Central housing of a small servo. z from the servo's underside, x from its middle toward the motor.

- Covers at z 2.0 (40.4 x 20) and 24.3; four 2 mm screws at x ±17.6, y ±7.5.
- Motor from below: 17 across, axis x 9.85, face z 22.3, nose 7 x 0.8, M1.6 screws at y ±5.5. Its 3.8 pinion reaches z 25.8.
- A 15.4 wheel (x 0.81, z 24.5 to 25.5) slides in sideways to it.
- Bushes 3 across, 1.5 long, carry pins: tops z 24.5 (x 0.81) and 28.8 (x 9.85, inside a bell gear, bore 6.6).
- Bearing 5 x 9 x 3 at x -9.8, underside z 26.0, inner ring held, 108 N sideways. A 3 mm potentiometer shaft passes through.
- Potentiometer face z 22.9, nose 5 x 0.6, two screws 6.95 from its axis on a line turned 25° from +x toward +y, through ears with their upper face at z 19.2; board top z 9.0.
- Lead opening at -x: 5.2 wide, up to z 3.4.
- Dusty, greased. 50,000 a year.

The part has work on both sides of one deck, so I mould it with the tool opening along z: gear room above, motor and board room below. PBT-GF30 is stiff enough for 1.1 mm walls and a 1.4 mm deck.

The motor's nose sits in a 7.02 mm ring. The gear window is only 6.8 wide, so the ring stays whole and sets the first mesh's centre distance.

A 6 mm hood covers the pinion and carries the second bush, clearing the bell by 0.3 mm a side. It is open toward the wheel.

The bearing's post is 4.98 mm outside and 3.2 inside, on a 5.5 mm foot. With 108 N acting 3.2 mm above the deck, the foot alone would bend at 346 / 14.3 = 24 MPa. Three ribs brace it on the sides away from the wheel.

The upper spigot is 2.2 mm high, but cut to 0.8 where the wheel slides in. The long screw holes are formed by core pins that meet halfway.

The part in FreeCAD (millimetres):

```python
"""Middle case."""

import FreeCAD as App
import Part
from FreeCAD import Vector
from math import acos, cos, degrees, radians, sin, sqrt, tan


class Mesh:
    def __init__(self, module, pinion, wheel, face):
        self.module, self.pinion, self.wheel, self.face = module, pinion, wheel, face


class Bearing:
    def __init__(self, bore, outside, width):
        self.bore, self.outside, self.width = bore, outside, width


CASE_L, CASE_W, CASE_R = 40.4, 20, 1.4  # at the lower seam; the walls lean in from there
DRAFT, SHUT_DRAFT = 0.5, 3
WALL, INSIDE_R = 1.1, 0.4
LOWER_SEAM, UPPER_SEAM, SEAM_BREAK = 2, 24.3, 0.1
LIP_T = 0.8
LIP_H = 0.8
SPIGOT_H = 2.2
SPIGOT_GAP = 16
LEAD_IN = 0.3
SCREW_X, SCREW_Y, POST_R = 17.6, 7.5, 2
SCREW_HOLE = 2.15
SCREWS = [(i * SCREW_X, j * SCREW_Y) for i in (-1, 1) for j in (-1, 1)]
EDGE_R = 0.2
MESH_1 = Mesh(0.3, 10, 50, 1)
MESH_2 = Mesh(0.3, 10, 50, 1.5)
MESH_4 = Mesh(0.4, 13, 40, 3)
CENTRE_PLAY, OUTPUT_CENTRE_PLAY = 0.04, 0.01  # the fast meshes stand open, so that they can't bind; the last has its play in the output gear's teeth
SHIFT = 0.35  # outward on the pinions, inward on the wheels
OUTPUT_X = -9.8
CENTRE_X = OUTPUT_X + MESH_4.module * (MESH_4.pinion + MESH_4.wheel) / 2 + OUTPUT_CENTRE_PLAY
MOTOR_X = CENTRE_X + MESH_1.module * (MESH_1.pinion + MESH_1.wheel) / 2 + CENTRE_PLAY  # also the second pin
FLOAT = 0.2
GEAR_GAP = 0.2  # left between overlapping faces when the lower gear has risen and the upper one rests
BUSH_D = 3
BUSH_L = 1.5
BUSH_BOSS_D = 5
BREAK = 0.1  # edges of turned pieces
BELL_ROOF = 2
WHEEL_1_Z = UPPER_SEAM + GEAR_GAP
WHEEL_2_Z = WHEEL_1_Z + MESH_1.face + FLOAT + GEAR_GAP
OUTPUT_Z = WHEEL_2_Z + MESH_2.face + FLOAT + GEAR_GAP
BELL_TOP = OUTPUT_Z + MESH_4.face
PINION_2_Z = BELL_TOP - BELL_ROOF
LOWER_BEARING = Bearing(5, 9, 3)
LOWER_SEAT_TOP = 1.2
LOWER_BEARING_Z = OUTPUT_Z + LOWER_SEAT_TOP - LOWER_BEARING.width
RING_RELIEF = 0.3
POST_PLAY = 0.02
DECK_Z = 22.9  # underside
HOOD_D, HOOD_BORE, HOOD_ROOF_Z = 6, 4.5, 26.3
WINDOW_D = 6.8
POST_TOP, POST_WAIST_Z = OUTPUT_Z + LOWER_SEAT_TOP, (LOWER_SEAM + UPPER_SEAM) / 2
PARTITION_Z, PARTITION_R, PARTITION_HEEL = 6.5, 8.6, 5
POST_BORE, POST_SHOULDER_D, POST_RIB_L = 3.2, 5.5, 5.5
MOTOR_Z = 22.3
PILOT_D, PILOT_H, PILOT_PLAY = 7, 0.8, 0.02  # wider than the hood's window, so that its seat is a whole ring
MOTOR_SCREW_Y = 5.5
MOTOR_SCREW_HOLE = 1.8
MOTOR_PAD_W = 3.8
POT_H = 4.2
POT_EAR_T = 0.5
POT_SCREW_R = 6.95
POT_BOSS_D = 3.6
POT_PILOT = 1.4
NOSE_D, NOSE_H, NOSE_PLAY = 5, 0.6, 0.1
POT_TURN = 25
POT_SCREWS = [(OUTPUT_X + j * POT_SCREW_R * cos(radians(POT_TURN)), j * POT_SCREW_R * sin(radians(POT_TURN))) for j in (-1, 1)]
BOARD_Z = 8.2
BOARD_T = 0.8
BOARD_RESTS = [(x, j * 8.2) for x in (-12, -3.5) for j in (-1, 1)]
REST_L = 2
LEAD_Z = 2.2
NOTCH_W = 5.2
NOTCH_H = 2.4


def lean(z):
    """How far the case's walls have come in at that height."""
    return max(z - LOWER_SEAM, 0) * tan(radians(DRAFT))


def loop(z, *corners):
    """A closed wire at a height; its corners are points (x, y) or arcs (x, y, radius, start, end), joined by straight lines."""
    runs = []
    for x, y, *arc in corners:
        r, start, end = arc or (0, 0, 0)
        runs.append([Vector(x + r * cos(radians(a)), y + r * sin(radians(a)), z) for a in (start, (start + end) / 2, end)])
    edges = []
    for last, run in zip(runs[-1:] + runs[:-1], runs):
        if not last[2].isEqual(run[0], 1e-6):
            edges.append(Part.makeLine(last[2], run[0]))
        if not run[0].isEqual(run[1], 1e-6):
            edges.append(Part.Arc(*run).toShape())
    return Part.Wire(edges)


def outline(z, step):
    """The case's outline at a height, moved in by a step."""
    x, y, r = CASE_L / 2 - CASE_R, CASE_W / 2 - CASE_R, CASE_R - step
    return loop(z, (x, y, r, 0, 90), (-x, y, r, 90, 180), (-x, -y, r, 180, 270), (x, -y, r, 270, 360))


def inside(z, step):
    """The outline of the case's pocket, which leaves a post round each case screw."""
    x, y, r = CASE_L / 2 - WALL - step, CASE_W / 2 - WALL - step, POST_R + step
    post_x, post_y = SCREW_X - r, SCREW_Y - r
    return loop(
        z,
        (x, post_y), (SCREW_X, SCREW_Y, r, 270, 180), (post_x, y),
        (-post_x, y), (-SCREW_X, SCREW_Y, r, 0, -90), (-x, post_y),
        (-x, -post_y), (-SCREW_X, -SCREW_Y, r, 90, 0), (-post_x, -y),
        (post_x, -y), (SCREW_X, -SCREW_Y, r, 180, 90), (x, -post_y),
    )


def motor_pad(z, step):
    """A disc and a slot across it, under the motor's face."""
    disc_r, slot_r = PILOT_D / 2 + WALL - step, MOTOR_PAD_W / 2 - step
    a = degrees(acos(slot_r / disc_r))
    return loop(
        z,
        (MOTOR_X, 0, disc_r, -a, a),
        (MOTOR_X, MOTOR_SCREW_Y, slot_r, 0, 180),
        (MOTOR_X, 0, disc_r, 180 - a, 180 + a),
        (MOTOR_X, -MOTOR_SCREW_Y, slot_r, 180, 360),
    )


def gear_window(z, step):
    """Room for the motor pinion, and the window through which wheel 1 reaches it."""
    edge = CENTRE_X + tip_d(MESH_1.module, MESH_1.wheel, -SHIFT) / 2 + 2 * GEAR_GAP - MOTOR_X
    r = 2 * EDGE_R
    # centres of the rounded corners, outer and inner
    outer_x, outer_reach = edge - r, WINDOW_D / 2 - r
    inner_x, inner_reach = edge + r, HOOD_BORE / 2 + r
    outer_y, outer_a = sqrt(outer_reach**2 - outer_x**2), degrees(acos(outer_x / outer_reach))
    inner_y, inner_a = sqrt(inner_reach**2 - inner_x**2), degrees(acos(inner_x / inner_reach))
    return loop(
        z,
        (MOTOR_X, 0, HOOD_BORE / 2 - step, -inner_a, inner_a),
        (MOTOR_X + inner_x, inner_y, r + step, 180 + inner_a, 180),
        (MOTOR_X + outer_x, outer_y, r - step, 0, outer_a),
        (MOTOR_X, 0, WINDOW_D / 2 - step, outer_a, 360 - outer_a),
        (MOTOR_X + outer_x, -outer_y, r - step, 360 - outer_a, 360),
        (MOTOR_X + inner_x, -inner_y, r + step, 180, 180 - inner_a),
    )


def drafted(plan, z, height, angle):
    """A prism whose walls lean in as they leave its plan, up or down."""
    return Part.makeLoft([plan(z, 0), plan(z + height, abs(height) * tan(radians(angle)))], True, True)


def block(x, y, length, width, z, height, angle):
    """A drafted block up or down from a rectangle centred on x, y."""
    def plan(level, step):
        i, j = length / 2 - step, width / 2 - step
        return loop(level, (x + i, y + j), (x - i, y + j), (x - i, y - j), (x + i, y - j))
    return drafted(plan, z, height, angle)


def boss(x, y, d, z, height, angle):
    """A drafted round boss up or down from its plan; a negative angle widens it."""
    end_r = d / 2 - abs(height) * tan(radians(angle))
    if height < 0:
        return Part.makeCone(end_r, d / 2, -height, Vector(x, y, z + height))
    return Part.makeCone(d / 2, end_r, height, Vector(x, y, z))


def top_edges(shape, z):
    return [e for e in shape.Edges if e.CenterOfMass.z > z - 0.01]


def socket(d, depth, lead_in=EDGE_R):
    """A flat-bottomed hole down from the origin, with a chamfered mouth."""
    points = [(0, 0), (0, -depth), (d / 2, -depth), (d / 2, -lead_in), (d / 2 + lead_in, 0), (0, 0)]
    profile = Part.Face(Part.makePolygon([Vector(x, 0, z) for x, z in points]))
    return profile.revolve(Vector(0, 0, 0), Vector(0, 0, 1), 360)


def socket_up(d, depth, lead_in=EDGE_R):
    """The same, up from the origin."""
    return socket(d, depth, lead_in).rotated(Vector(0, 0, 0), Vector(1, 0, 0), 180)


def lips(z, height):
    """Four lips on a seam that locate the next moulding between its screw posts."""
    step = lean(z) + WALL
    lip = block(0, 0, CASE_L - 2 * step, CASE_W - 2 * step, z, height, DRAFT)
    r = POST_R + LIP_T
    lip = lip.cut([Part.makeBox(2 * r, 2 * r, height, Vector(x - r, y - r, z)) for x, y in SCREWS])
    lip = lip.makeChamfer(LEAD_IN, sorted(top_edges(lip, z + height), key=lambda e: e.Length)[-4:])
    step = lean(z + height) + WALL + LIP_T
    return lip.cut(Part.makeBox(CASE_L - 2 * step, CASE_W - 2 * step, height, Vector(step - CASE_L / 2, step - CASE_W / 2, z)))


def tip_d(module, teeth, shift):
    return module * (teeth + 2 + 2 * shift)


def notch():
    """The strain relief's neck, where it passes the end wall."""
    return Part.makeBox(3 * WALL, NOTCH_W, NOTCH_H, Vector(-CASE_L / 2 - WALL, -NOTCH_W / 2, LEAD_Z - NOTCH_H / 2))


pot_ear_z = DECK_Z - POT_H + POT_EAR_T
hood_top = HOOD_ROOF_Z + WALL

case = drafted(outline, LOWER_SEAM, UPPER_SEAM - LOWER_SEAM, DRAFT)
case = case.makeChamfer(SEAM_BREAK, top_edges(case, UPPER_SEAM))
hollow = drafted(inside, LOWER_SEAM, DECK_Z - LOWER_SEAM, DRAFT)
hollow = hollow.makeFillet(INSIDE_R, top_edges(hollow, DECK_Z))
case = case.cut(hollow)

# spigot for the top cover's rebate, cut down where gear 1 slides in
gap = Part.makeBox(SPIGOT_GAP, CASE_W, SPIGOT_H, Vector(CENTRE_X - SPIGOT_GAP / 2, -CASE_W / 2, UPPER_SEAM + LIP_H))
case = case.fuse(lips(UPPER_SEAM, SPIGOT_H).cut(gap)).removeSplitter()

# curved partition of the motor's pocket
drop = PARTITION_Z - DECK_Z
partition = boss(MOTOR_X, 0, 2 * (PARTITION_R + WALL), DECK_Z, drop, DRAFT)
partition = partition.fuse(block(MOTOR_X, 0, 2 * (PARTITION_HEEL + WALL), CASE_W, DECK_Z, drop, DRAFT))
partition = partition.cut(boss(MOTOR_X, 0, 2 * PARTITION_R, DECK_Z, drop, -DRAFT))
partition = partition.common(block(MOTOR_X - PARTITION_HEEL - CASE_L / 2, 0, CASE_L, CASE_W - WALL, DECK_Z, drop, DRAFT))
case = case.fuse(partition.removeSplitter()).removeSplitter()

# pads that the motor's face bears on
case = case.fuse([
    drafted(motor_pad, DECK_Z, MOTOR_Z - DECK_Z, SHUT_DRAFT),
    boss(CENTRE_X, 0, BUSH_BOSS_D, DECK_Z, MOTOR_Z - DECK_Z, SHUT_DRAFT),
]).removeSplitter()

# bosses for the potentiometer and ledges for the board
bosses = [boss(x, y, POT_BOSS_D, DECK_Z, pot_ear_z - DECK_Z, DRAFT) for x, y in POT_SCREWS]
ledges = [block(x, y, WALL, REST_L, DECK_Z, BOARD_Z + BOARD_T - DECK_Z, DRAFT) for x, y in BOARD_RESTS]
case = case.fuse(bosses + ledges).removeSplitter()

# hollow post for the lower bearing, with three ribs
rib_h = LOWER_BEARING_Z - RING_RELIEF - UPPER_SEAM
ribs = [
    block(OUTPUT_X, 0, WALL, 2 * POST_RIB_L, UPPER_SEAM, rib_h, 2 * DRAFT),
    block(OUTPUT_X - POST_RIB_L / 2, 0, POST_RIB_L, WALL, UPPER_SEAM, rib_h, 2 * DRAFT),
]
shoulder = boss(OUTPUT_X, 0, POST_SHOULDER_D, UPPER_SEAM, LOWER_BEARING_Z - UPPER_SEAM, DRAFT)
post = Part.makeCylinder((LOWER_BEARING.bore - POST_PLAY) / 2, LOWER_BEARING.width, Vector(OUTPUT_X, 0, LOWER_BEARING_Z))
post = post.makeChamfer(LEAD_IN, top_edges(post, POST_TOP))
case = case.fuse(ribs + [shoulder, post]).removeSplitter()
case = case.cut(boss(OUTPUT_X, 0, POST_BORE, POST_TOP, DECK_Z - POST_TOP, -DRAFT))

# hood over the motor pinion, which carries the second pin
case = case.fuse([
    boss(MOTOR_X, 0, d, z0, z1 - z0, 2 * DRAFT)
    for d, z0, z1 in ((HOOD_D, UPPER_SEAM, hood_top), (BUSH_BOSS_D, hood_top, PINION_2_Z - GEAR_GAP))
]).removeSplitter()
case = case.cut(drafted(gear_window, MOTOR_Z, HOOD_ROOF_Z - MOTOR_Z, SHUT_DRAFT))

# seats, pilots and screw holes
for x, z in ((CENTRE_X, WHEEL_1_Z - GEAR_GAP), (MOTOR_X, PINION_2_Z - GEAR_GAP)):
    case = case.cut(socket(BUSH_D, BUSH_L - GEAR_GAP).translated(Vector(x, 0, z)))
case = case.cut(socket_up(PILOT_D + PILOT_PLAY, PILOT_H + BREAK).translated(Vector(MOTOR_X, 0, MOTOR_Z)))
case = case.cut(socket_up(NOSE_D + NOSE_PLAY, NOSE_H + NOSE_PLAY).translated(Vector(OUTPUT_X, 0, DECK_Z)))
for j in (-1, 1):
    case = case.cut(Part.makeCylinder(MOTOR_SCREW_HOLE / 2, UPPER_SEAM - MOTOR_Z, Vector(MOTOR_X, j * MOTOR_SCREW_Y, MOTOR_Z)))
for x, y in POT_SCREWS:
    case = case.cut(socket_up(POT_PILOT, UPPER_SEAM - pot_ear_z, LEAD_IN).translated(Vector(x, y, pot_ear_z)))
for way in (-1, 1):  # two core pins meet in each screw post
    case = case.cut([boss(x, y, SCREW_HOLE, POST_WAIST_Z, way * (UPPER_SEAM - LOWER_SEAM) / 2, -DRAFT) for x, y in SCREWS])

# notch for the strain relief
case = case.cut(notch())

result = case.removeSplitter()
Part.show(result)
```
